- Right half of the gear housing between a toy's legs; it also carries the torso and the right leg.
- Datum: hip axis; x forward, y up, z outward from the joint with the left half.
- Left half: 2.6 × 8 screws at (9, −18), (9, 17), (−29, 32), (−31, −15).
- Gear pins, 2 mm, to z = 17 at (−27.7, 14.3) and (−22.6, 0.2); gears up to 24.7 mm across, up to z = 10; on the first pin also the belt's pulley, 19.2 mm across, up to z = 15.2.
- Crank journal, 7 mm, z = 12.4 to 17.2 at (−13.6, 19.4); its other bearing is at z = −16. The link pulls 21 N in mid-stroke, at z = 21.
- Motor, 20 mm with 15 mm flats, at (−10, −21), end face z = 9.6, 2 mm shaft to z = 19.1; belt to the first pin.
- Torso bearing: bore 25.1, z = 17.2 to 26.5, swings 35°.
- Cross-shaft journal, 7 mm, z = 25.5 to 28.7; beyond it the shaft's gear, 11.7 mm across, z = 33.5 to 37.5.
- Leg: 25.2 mm socket, floor z = 28.5; faces for its 2.6 × 10 screws at x = ±9, z = 42.8.
- Greased, indoors; 200,000 a year.

Everything this half meets lies along z, so one straight-pull ABS moulding can do it all. The box stops at z = 17, just short of the torso's bearing, with 1.5 mm walls wrapped round gears and motor.

The hip journal is 24.8 mm at its tip and hollow to 21 mm. That leaves a 1.9 mm wall and room for the cross shaft, which runs in a 7.2 mm hole in the 2 mm end wall. Two posts go on to z = 42.8, so the leg's screws clamp it straight to the box.

The link pulls outside the crank's bearing, which therefore carries 21 × 37 / 31 = 25 N from it. A sleeve lengthens the bearing to 3.8 mm, of which 3.2 mm lie between the lead-ins: 25 / (7 × 3.2) = 1.1 MPa, which greased plastic stands.

Four stepped ribs hold the motor's end. One stands in line with the belt and takes its pull. Inside corners of the journal have a 0.8 mm radius.

The model, in CadQuery:

```python
"""Hip box right."""

import math
import cadquery as cq

WALL = 2.2
DRAFT = 0.6
PLAY = 0.2  # between moulded pieces that slide
COVE = 0.8
PILOT, CLEAR, BOSS, WELL, TUBE = 2.1, 2.9, 5.5, 5.4, 8.0
LEG_Y = 39
TRUNNION = 25
HIP_SCREW_X = 9
HIP_SEAT = 6
TRUNNION_END = -10.5
MODULE, PINION_TEETH, GEAR_TEETH = 0.5, 12, 48
SHIFT = 0.3
STAGE = MODULE * (PINION_TEETH + GEAR_TEETH) / 2
BOX_HALF = 17
BOX_WALL = 1.5
BOX_PIN = 2
JOURNAL = 7
FACE = 3
FIRST_Z = 7
BELT_Z = 13.2
MOTOR_D = 20
MOTOR_FLATS = 15
MOTOR_Z = 9.6
HIP_MOTOR = (-10, -21)
HIP_BOX_SCREWS = [(9, -18), (9, 17), (-29, 32), (-31, -15)]


def post(at, d, tip, root):
    """A round boss or core pin along Z: d across at its tip, wider at its root."""
    height = abs(root - tip)
    wide = d / 2 + height * math.tan(math.radians(DRAFT))
    plane = cq.Plane(origin=(*at, tip), xDir=(0.6, 0.8, 0), normal=(0, 0, root - tip))
    return cq.Workplane(obj=cq.Solid.makeCone(d / 2, wide, height).moved(cq.Location(plane)))


def pilot(at, mouth, floor, d=PILOT):
    """The cored hole for a thread-forming screw: d across at the mouth, with draft."""
    return post(at, d - 2 * abs(mouth - floor) * math.tan(math.radians(DRAFT)), floor, mouth)


def polar(origin, length, angle):
    return origin[0] + length * math.cos(math.radians(angle)), origin[1] + length * math.sin(math.radians(angle))


def bearing(a, b):
    """The direction from a to b, in degrees."""
    return math.degrees(math.atan2(b[1] - a[1], b[0] - a[0]))


def contour(circles, grow, z):
    """A taut outline round circles (centre, radius), anticlockwise, moved outward by grow."""
    normals = [
        bearing(a, b) - math.degrees(math.acos((ra - rb) / math.dist(a, b)))
        for (a, ra), (b, rb) in zip(circles, circles[1:] + circles[:1])
    ]
    arcs = []
    for k, (centre, r) in enumerate(circles):
        sweep = (normals[k] - normals[k - 1]) % 360
        arcs.append([polar(centre, r + grow, normals[k] - turn) for turn in (sweep, sweep / 2, 0)])
    path = cq.Workplane("XY", origin=(0, 0, z)).moveTo(*arcs[-1][-1])
    for start, middle, stop in arcs:
        path = path.lineTo(*start).threePointArc(middle, stop)
    return path.close().val()


def tub(circles, tip, root, grow=0.0, r=COVE):
    """A drafted slab whose edges are rounded at its tip, on top: the room in a cup, or the cup's outside."""
    wide = grow + (tip - root) * math.tan(math.radians(DRAFT))
    solid = cq.Solid.makeLoft([contour(circles, grow, tip), contour(circles, wide, root)], True)
    return cq.Workplane(obj=solid).faces(">Z").edges().fillet(r)


def bore(d, z0, z1, lead=0.3):
    """A hole on the axis with a lead-in at both ends."""
    r = d / 2
    return (
        cq.Workplane("XZ")
        .polyline([(0, z0), (r + lead, z0), (r, z0 + lead), (r, z1 - lead), (r + lead, z1), (0, z1)])
        .close()
        .revolve(360, (0, 0, 0), (0, 1, 0))
    )


CRANK = polar((0, 0), MODULE * (GEAR_TEETH - 2 * SHIFT), 125)
HIP_A = polar(CRANK, STAGE, 200)
HIP_B = polar(HIP_A, STAGE, 290)


def motor_nest():
    """Four stepped ribs in the lid hold the motor's pulley end. The one on +X stands between the belt's runs and takes their pull."""
    shoulder, mouth, floor = MOTOR_Z + 0.1, MOTOR_Z - 4.6, BOX_HALF - BOX_WALL + 1
    low, high = mouth - 1, floor + 1
    wide = 1 + (high - low) * math.tan(math.radians(DRAFT))
    drafted = cq.Workplane("YZ").polyline([(-1, low), (1, low), (wide, high), (-wide, high)]).close().extrude(15)
    ribs = []
    for turn, face in ((0, MOTOR_FLATS), (90, MOTOR_D), (180, MOTOR_FLATS), (270, MOTOR_D)):
        r, back = face / 2 + 0.04, face / 2 + (2 if face == MOTOR_FLATS else 3.2)
        step = [(r - 2.6, floor), (r - 2.5, shoulder), (r, shoulder), (r + 0.04, mouth + 1), (r + 0.6, mouth), (back, mouth), (back + 0.2, floor)]
        rib = cq.Workplane("XZ").polyline(step).close().extrude(2, both=True).intersect(drafted)
        ribs.append(rib.rotate((0, 0, 0), (0, 0, 1), turn))
    return ribs


corner, wheel, end = 4.6, MODULE * GEAR_TEETH / 2 + 2.8, LEG_Y + TRUNNION_END
low, front, top, rear = ((p, corner) for p in HIP_BOX_SCREWS)
outline = [low, ((0, 0), wheel), front, (CRANK, wheel), top, (HIP_A, wheel), rear, (HIP_MOTOR, 13.2)]
posts, tip = [(HIP_SCREW_X, 0), (-HIP_SCREW_X, 0)], LEG_Y + HIP_SEAT - WALL
inner = 13.2  # the crank's bearing is longer on the link's side
floor = BOX_HALF - BOX_WALL

# The room in the box, less what stands in it. The motor's flats face the pulley at HIP_A; HIP_A and HIP_B carry the gear pins.
inside = [
    post(HIP_A, 5, BELT_Z + 2.1, floor + 1),
    post(HIP_B, 5, FIRST_Z + FACE + 0.2, floor + 1),
    post(CRANK, JOURNAL + 3, inner, BOX_HALF),
]
inside += [post(p, TUBE, -1, floor + 1) for p in HIP_BOX_SCREWS]
inside += [
    rib.rotate((0, 0, 0), (0, 0, 1), bearing(HIP_MOTOR, HIP_A)).translate((*HIP_MOTOR, 0))
    for rib in motor_nest()
]
cavity = tub(outline, floor, -0.5, -BOX_WALL)
for piece in inside:
    cavity = cavity.cut(piece)

part = tub(outline, BOX_HALF, 0, r=BOX_WALL).cut(cavity)

# Holes for the gear pins, the motor's shaft and the screws
for p in (HIP_A, HIP_B):
    part = part.cut(post(p, BOX_PIN + 0.02, BOX_HALF, 8))
part = part.cut(cq.Workplane("XY", origin=(*HIP_MOTOR, 14)).circle(2).extrude(4))
for p in HIP_BOX_SCREWS:
    part = part.cut(post(p, WELL, WALL, 18))
    part = part.cut(cq.Workplane("XY", origin=(*p, WALL)).circle(CLEAR / 2).extrude(-12))

# The hollow trunnion and its screw bosses
part = part.union(post((0, 0), TRUNNION - 0.2, end, BOX_HALF - 0.5))
room = post((0, 0), TRUNNION - 4, end - 2, BOX_HALF - 2).faces(">Z").edges().fillet(COVE)
part = part.cut(room)
for p in posts:
    part = part.union(post(p, BOSS, tip, end - 1))
for p in posts:
    part = part.cut(pilot(p, tip, end))

part = part.cut(bore(JOURNAL + PLAY, end - 2, end))
part = part.cut(bore(JOURNAL + PLAY, inner, BOX_HALF).translate((*CRANK, 0)))

result = part
```
